This is the body of a two-jaw lathe chuck, 600 a year, seated on a back plate whose 220 mm spigot enters it by 5 mm and whose six M16 holes lie on a 171.4 mm circle, 60, 90 and 120 degrees either way from the jaw line. Measured forward from that seat, it guides two opposed jaws 39.94 mm wide, backs at 26.3 mm, with ribs 59.4 mm across and 14.94 mm thick centred at 51.5 mm, reaching 123 mm from the axis at mid-stroke and moving 2.2 mm either way; a plunger of 99.98 mm with a 49.98 mm boss, whose shoulder must stop at 8 mm and whose 62 mm rear flange at 0; and a cover 135 mm across and 8 mm thick, flush at 84 mm, M5 screws on 122 mm at 60 degrees. It also takes four M10 work stops on a 224 mm circle and an M10 lifting eye, and has ticks for the notch that jaw 1 bears 112 mm from the axis at mid-stroke. Under coolant at up to 4,010 rpm, each jaw loads it with 9.7 kN rearward and 2.5 kN m of tilt.

The jaws' tilt pries the rib slots open, so the body is 42CrMo4 steel and the slots' corners have a radius of 0.8 mm. It is turned from bar, since 600 a year would not pay for forging dies, then milled and drilled. The guideways and bores are hardened and ground.

A diameter of 254 mm leaves a 17 mm rim round the spigot and carries the ribs almost to the jaws' ends. The guideways run straight through, so that cutters and wheels can pass. They give the jaws 0.06 mm of play; the plunger's two bores give 0.02 mm, because the plunger centres the work.

An 8 mm web fills the space between the two stop positions and serves both. A relief 3 mm wide at the bottom of the bore lets the grinding wheel run out. Six 6.6 mm holes through the web drain coolant. The M16 heads sink into counterbores 17 mm deep.

The lifting eye's hole takes out about 11 g at 116 mm from the axis. Alone, it would leave the body some 1,300 g mm out of balance; on a chuck of 33 kg at 4,010 rpm that is about G 16, where G 6.3 allows 500 g mm. So a second M10 hole of the same depth lies straight opposite, also 33 mm ahead of the seat, and cancels it.

The model, in CadQuery:

```python
"""Body.

The origin is on the axis in the front face, 84 mm ahead of the seat on the back plate.
+z points forward, and the jaws lie along x, jaw 1 toward -x.
"""

import math
import cadquery as cq

EDGE = 0.5  # broken edges and mouths of holes
CHAMFER = 1
RELIEF_W, RELIEF_H = 3, 0.5  # run-out for the grinding wheel
BODY_D, BODY_L, RIM_CHAMFER = 254, 89, 2
RECESS_D, RECESS_H = 220, 5  # power chuck 10 in, H6
BORE_D, WEB_T, BOSS_D = 100, 8, 50  # the plunger's two guides, and the web that is its rear stop
DRAIN_CIRCLE, DRAIN_D, DRAIN_ANGLES = 86, 6.6, range(30, 360, 60)  # they drain the bore, and hold the body on the mill
BOLT_CIRCLE, BOLT_HOLE, BOLT_SINK_D, BOLT_SINK_H = 171.4, 17.5, 26, 17  # for the lathe's M16 screws, as on an A2-8 nose; DIN 974-1
BOLT_ANGLES = (60, 90, 120, 240, 270, 300)
SCREW_ANGLES = (60, 120, 240, 300)  # work-stop holes and cover screws
STOP_CIRCLE, STOP_M = 224, 10
STOP_DEPTH = 18
EYE_Z, EYE_M = -51, 10  # lifting eye, and a like hole opposite for balance
EYE_DEPTH = 18
RING_DS, RING_DEPTH = (142, 203), 0.5  # rings to set the jaws by
MARK_X, MARK_RANGE, MARK_L = 112, 3, 5  # the jaws may grip while jaw 1's notch stands between two ticks
WAY_W, WAY_H, MOUTH_CHAMFER = 40, 58, 0.8
RIB_SPAN, RIB_H, RIB_Z = 60, 15, -32.5
WAY_R = 0.8  # in the corners of the rib slots, which the ribs prise open
PITCH = {4: 0.7, 5: 0.8, 6: 1, 8: 1, 10: 1.5, 12: 1.75, 20: 2.5, 28: 1, 38: 1.5}  # M8, M28 and M38 have fine pitches
RUN_OUT = 3  # pitches of drilled hole under a thread
COVER_D = 135
COVER_GAP = 0.3
COVER_T = 8
COVER_CIRCLE = 122
COVER_M = 5
COVER_TAP_DEPTH = 12
WEB_Z = RECESS_H + WEB_T - BODY_L


def on_circle(d, angles):
    return [(d / 2 * math.cos(math.radians(a)), d / 2 * math.sin(math.radians(a))) for a in angles]


def drilled_depth(m, depth):
    return depth + RUN_OUT * PITCH[m]


def tapped_hole(m, depth):
    """A blind tapped hole, down from the origin."""
    r, core, bottom = m / 2, (m - PITCH[m]) / 2, drilled_depth(m, depth)
    return (
        cq.Workplane("XZ")
        .polyline([(0, 0), (0, -bottom), (core, -bottom), (core, -depth), (r, -depth), (r, -EDGE), (r + EDGE, 0)])
        .close()
        .revolve(360, (0, 0, 0), (0, 1, 0))
    )


def ring_groove(d):
    """A 90 degree groove in the face z = 0."""
    return (
        cq.Workplane("XZ")
        .polyline([(d / 2 - RING_DEPTH, 0), (d / 2, -RING_DEPTH), (d / 2 + RING_DEPTH, 0)])
        .close()
        .revolve(360, (0, 0, 0), (0, 1, 0))
    )


def vee_groove(length, depth):
    """A 90 degree groove along y, in the face z = 0."""
    groove = (
        cq.Workplane("XZ")
        .polyline([(-depth, 0), (0, -depth), (depth, 0)])
        .close()
        .extrude(length / 2, both=True)
    )
    for y in (-length / 2, length / 2):
        cone = cq.Solid.makeCone(0, depth, depth, pnt=cq.Vector(0, y, -depth), dir=cq.Vector(0, 0, 1))
        groove = groove.union(cq.Workplane(obj=cone))
    return groove


r, seat, bore, boss, recess = BODY_D / 2, (COVER_D + COVER_GAP) / 2, BORE_D / 2, BOSS_D / 2, RECESS_D / 2
floor = RECESS_H - BODY_L
body = (
    cq.Workplane("YZ")
    .polyline([
        (seat, 0), (seat, -COVER_T), (bore + CHAMFER, -COVER_T), (bore, -COVER_T - CHAMFER),
        (bore, WEB_Z + RELIEF_W), (bore + RELIEF_H, WEB_Z + RELIEF_W), (bore + RELIEF_H, WEB_Z),
        (boss + CHAMFER, WEB_Z), (boss, WEB_Z - CHAMFER), (boss, floor), (recess, floor),
        (recess, CHAMFER - BODY_L), (recess + CHAMFER, -BODY_L), (r - CHAMFER, -BODY_L), (r, CHAMFER - BODY_L),
        (r, -RIM_CHAMFER), (r - RIM_CHAMFER, 0),
    ])
    .close()
    .revolve(360, (0, 0, 0), (0, 1, 0))
)
for d in RING_DS:
    body = body.cut(ring_groove(d))

# both guideways, in line
rib_slots = cq.Workplane("XY", origin=(0, 0, RIB_Z)).box(2 * BODY_D, RIB_SPAN, RIB_H).edges("|X").fillet(WAY_R)
ways = cq.Workplane("XY", origin=(0, 0, -WAY_H / 2)).box(2 * BODY_D, WAY_W, WAY_H).union(rib_slots)
body = body.cut(ways)
body = (
    body.edges()
    .filter(lambda e: -WAY_H - EDGE < e.Center().z < -RIM_CHAMFER - EDGE and abs(e.Center().x) > r - WAY_W / 2)
    .chamfer(MOUTH_CHAMFER)
)

for x in (-MARK_X - MARK_RANGE / 2, -MARK_X + MARK_RANGE / 2):
    body = body.cut(vee_groove(MARK_L, RING_DEPTH).translate((x, -(WAY_W + MARK_L) / 2, 0)))

body = (
    body.copyWorkplane(cq.Workplane("XY"))
    .pushPoints(on_circle(BOLT_CIRCLE, BOLT_ANGLES))
    .cboreHole(BOLT_HOLE, BOLT_SINK_D, BOLT_SINK_H)
)
body = (
    body.copyWorkplane(cq.Workplane("XY"))
    .pushPoints(on_circle(BOLT_CIRCLE, BOLT_ANGLES))
    .cskHole(BOLT_SINK_D, BOLT_SINK_D + 2 * EDGE, 90, depth=BOLT_SINK_H)
)
body = (
    body.copyWorkplane(cq.Workplane("XY", origin=(0, 0, WEB_Z)))
    .pushPoints(on_circle(DRAIN_CIRCLE, DRAIN_ANGLES))
    .hole(DRAIN_D, WEB_T)
)

for x, y in on_circle(STOP_CIRCLE, SCREW_ANGLES):
    body = body.cut(tapped_hole(STOP_M, STOP_DEPTH).translate((x, y, 0)))
for x, y in on_circle(COVER_CIRCLE, SCREW_ANGLES):
    body = body.cut(tapped_hole(COVER_M, COVER_TAP_DEPTH).translate((x, y, -COVER_T)))
for k in (1, -1):
    body = body.cut(tapped_hole(EYE_M, EYE_DEPTH).rotate((0, 0, 0), (1, 0, 0), -90 * k).translate((0, k * r, EYE_Z)))

result = body
```
